At the end of each multicopter arm, two motor plates, one above and one below, straddle a pair of collars on the arm's tube. Design the outer collar; 800 a year.

Datum is the collar's middle on the tube's axis, x outward, z up. The drawn tube is 50 mm across and ends at x = 15. Each plate has a 20.1 mm wide slot whose floor lies at z = ±36.5, and an M5 bolt along y at z = ±31.5, x = 0. The slot's mouth, at z = ±27, has 2 mm chamfers; from there to z = ±19 the plate's lips stand 43 mm apart. A lamp cap closes the end at x = 22, with M3 screws at z = ±31. The inner collar begins at x = -26.

Each plate lifts with 48 N here. The motors' torque pushes the two plates sideways with 271 N each, in opposite directions. The propellers shake it constantly, outdoors.

The collar has one section from end to end: a ring with a rail above and below. I extrude it in 6061-T6 with stock to spare, saw it, then mill it all round and bore it true, since the rails set the motors' alignment.

The bore is 50.4 mm, which leaves room for adhesive and for the tolerance of drawn tube. The ring is 56 mm outside and 44 mm long. The opposed side forces twist it with 2 × 271 × 0.0315 = 17 N m. Over a bond of 5,800 mm² at 25 mm radius that is only 0.1 MPa.

The rails are 20 mm wide, 0.1 mm less than the slots, and blend into the ring with 5.5 mm fillets where the twist would start a crack. The bolt holes are 5.2 mm. In the outer end, M3 threads 8 mm deep stop well short of them.

The model, in CadQuery:

```python
"""Outer pod ring."""

import cadquery as cq

PITCH = {3: 0.5, 4: 0.7, 5: 0.8, 6: 1, 8: 1.25, 10: 1.5}
TUBE_BOND = 0.4
LEAD_IN = 0.5
COLLAR_D = 56
TUBE_D = 50
RING_L = 44
RING_RAIL_W = 20
RING_RAIL_Z = 36.5
RING_BOLT_Z = 31.5
CAP_SCREW_Z = 31
BOTH = (1, -1)


def pod_ring():
    """A collar with a rail above and below for the motor plates."""
    rail = cq.Workplane().box(RING_L, RING_RAIL_W, 2 * RING_RAIL_Z).edges("|X").fillet(1)
    return (
        cq.Workplane("YZ")
        .circle(COLLAR_D / 2)
        .extrude(RING_L / 2, both=True)
        .union(rail)
        .edges("|X")
        .filter(lambda e: COLLAR_D / 2 - 3 < abs(e.Center().z) < COLLAR_D / 2)
        .fillet(5.5)
    )


def seat_bore(body, d):
    """A bore with a lead-in for what is pushed into it."""
    return (
        body.faces(">X")
        .workplane(origin=(0, 0, 0))
        .hole(d)
        .edges("%CIRCLE")
        .filter(lambda e: abs(e.radius() - d / 2) < 0.01)
        .chamfer(LEAD_IN)
    )


collar = seat_bore(pod_ring(), TUBE_D + TUBE_BOND)

# The bolt holes are only as long as the rail is wide
ring_bolt_holes = (
    cq.Workplane("XZ")
    .pushPoints([(0, s * RING_BOLT_Z) for s in BOTH])
    .circle(5.2 / 2)
    .extrude(RING_RAIL_W / 2, both=True)
)
collar = collar.cut(ring_bolt_holes)

# Blind M3 threads for the cap screws, with the tap drill running on below
collar = (
    collar.faces(">X")
    .workplane(origin=(0, 0, 0))
    .pushPoints([(0, s * CAP_SCREW_Z) for s in BOTH])
    .cboreHole(3 - PITCH[3], 3, 8, depth=8 + 3 * PITCH[3])
)

result = collar
```
